A robot's roll axis turns 170° each way, and a sliding stop piece must end its travel 1° beyond that by meeting a fixed steel post. The piece lies in a curved pocket of the turning collar, 14 mm wide on a radius of 48 mm and 20 mm deep, whose rounded ends are centred 67° to each side of its middle; a rubber buffer at each end, glued to the piece and a tight fit in the pocket, keeps it from dropping out and needs at least 40° of that arc. The post stands opposite the pocket's middle at zero, is 6 mm wide from radius 45.3 to 55.5 mm, ends 0.5 mm from the pocket's mouth, and rises from a foot 5.5 mm from the mouth. Inside the post the reducer's round housing, of radius 45 mm, reaches to 2 mm from the mouth. The drive can press with 90 N m, grease is about, and 300 are needed a year.

The piece is a curved block with a tooth that looks out of the pocket. I saw it from 50 x 20 mm C45 flat bar, mill it to size all over and blacken it. A laser's edge, 25 mm deep, could be out by more than the play in the pocket.

The body is 13.4 mm wide, 0.3 mm free on each side, and fills the pocket's 20 mm depth. It spans 44°, about 37 mm along the arc, nearly three times its width, so it slides without cocking. Each buffer keeps 45°.

The tooth stands 5 mm proud, 0.5 mm off the post's foot, and overlaps the post by 4.5 mm. Its inner face lies 45.6 mm from the axis, 0.6 mm clear of the reducer's housing. Its flanks are cut so that they lie flat on the post at 171° either way, which makes it about 10 mm wide at a radius of 50. The force there is 90 / 0.05 = 1.8 kN. Over the tooth's root of about 89 mm² that is 20 MPa in shear.

CAD program (build123d, mm):

```python
"""Roll dog. The z axis is the roll axis; z = 0 is the pocket's floor, and the tooth looks to +z, out of the mouth at z = 20."""

import math
from build123d import *

ROLL_RANGE = 170


def polar(r, angle, at=(0, 0)):
    return at[0] + r * math.cos(math.radians(angle)), at[1] + r * math.sin(math.radians(angle))


ROLL_MARGIN = 1
DOG_R = 48
DOG_ANGLE = 22
DOG_PLAY = 0.3
DOG_POCKET = (67, 14, 20)
TOOTH_X, TOOTH_H, TOOTH_ANGLE = 45.6, 5, 180 - ROLL_RANGE - ROLL_MARGIN
STOP_POST = (6, 9.5)


def sector(inner, outer, start, end):
    """The part of a ring between two angles."""
    with BuildSketch() as outline:
        with BuildLine():
            for r in (inner, outer):
                ThreePointArc(*(polar(r, angle) for angle in (start, (start + end) / 2, end)))
            for angle in (start, end):
                Line(polar(inner, angle), polar(outer, angle))
        make_face()
    return outline.sketch


def dog_outline():
    half = DOG_POCKET[1] / 2 - DOG_PLAY
    return sector(DOG_R - half, DOG_R + half, -DOG_ANGLE, DOG_ANGLE)


def tooth_flank(s, beside=0):
    """The ends of a line along a flank of the dog's tooth, which lies flat on the post at the stop."""
    return [polar(beside - STOP_POST[0] / 2, s * (TOOTH_ANGLE + 90), polar(r, s * TOOTH_ANGLE)) for r in (DOG_R + 16, DOG_R - 16)]


with BuildPart() as dog:
    extrude(dog_outline(), amount=DOG_POCKET[2])
    with BuildSketch(Plane.XY.offset(DOG_POCKET[2])):
        Polygon(*tooth_flank(1), *tooth_flank(-1)[::-1], align=None)
        add(dog_outline(), mode=Mode.INTERSECT)
        split(bisect_by=Plane.YZ.offset(TOOTH_X))
    extrude(amount=TOOTH_H)

result = dog.part
```
